A butterfly valve's disc needs a pivot at its lower side, free to turn through 90° and carrying no torque. Below the bore centre, the disc has a 16 mm hole, full size from 48 up to 25 mm and ending at 24 mm. The body has a bush of 16 mm bore from 56 to 76 mm, and a screw plug whose inner end stands at 93 mm. Between disc and bush, from 48 to 55 mm, the pivot passes the rubber liner, whose 15.2 mm hole grips it. With 16 bar on the closed disc the pivot takes 6.4 kN sideways. It sits in water, and a workshop must be able to pull it downwards through the plug's hole when the seals are renewed, after years in place. The yearly number is 3,000.

This is a plain rod, turned from stainless 420 bar with 600 MPa yield and passivated, because nothing here needs a shoulder: disc and plug trap it between them.

It is 68.2 mm long, which leaves less than 1 mm of end float. About 23 mm lies in the disc, and the bush has its full length to bear on. From the middle of the bush to the middle of the disc's hole is 29.5 mm, so bending is at most about 6,435 × 29.5 / 402 = 472 MPa. At 12 mm diameter it would be 1,119 MPa, over the yield.

The lower end has an M6 thread 12 mm deep. With the plug out, a screw in that thread draws the rod, which offers nothing else to grip. Both ends have 1 mm chamfers to enter the rubber liner and the bush without cutting them.

The part in FreeCAD (millimetres):

```python
"""Lower stem. z = 0 is its lower end, 93 mm below the bore centre, and z points up to the disc."""

import math
import FreeCAD as App
import Part
from FreeCAD import Vector

PLAY = 0.05  # running fits, taken off the shaft
POINT = 140  # drill point; holes are lists of (diameter, depth) steps
STEM_D = 16
PIVOT_L, PULLER_HOLE = 68.2, [(6, 12), (5, 15)]  # an M6 screw draws the lower stem

(d1, depth1), (d2, depth2) = PULLER_HOLE
tip = depth2 + d2 / 2 * math.tan(math.radians(90 - POINT / 2))

points = [(0, 0), (d1 / 2, 0), (d1 / 2, depth1), (d2 / 2, depth1), (d2 / 2, depth2), (0, tip), (0, 0)]
profile = Part.Face(Part.makePolygon([Vector(x, 0, z) for x, z in points]))
hole = profile.revolve(Vector(0, 0, 0), Vector(0, 0, 1), 360)

stem = Part.makeCylinder((STEM_D - PLAY) / 2, PIVOT_L)
rims = [e for e in stem.Edges if isinstance(e.Curve, Part.Circle)]
stem = stem.makeChamfer(1, rims).cut(hole)

result = stem
Part.show(result)
```
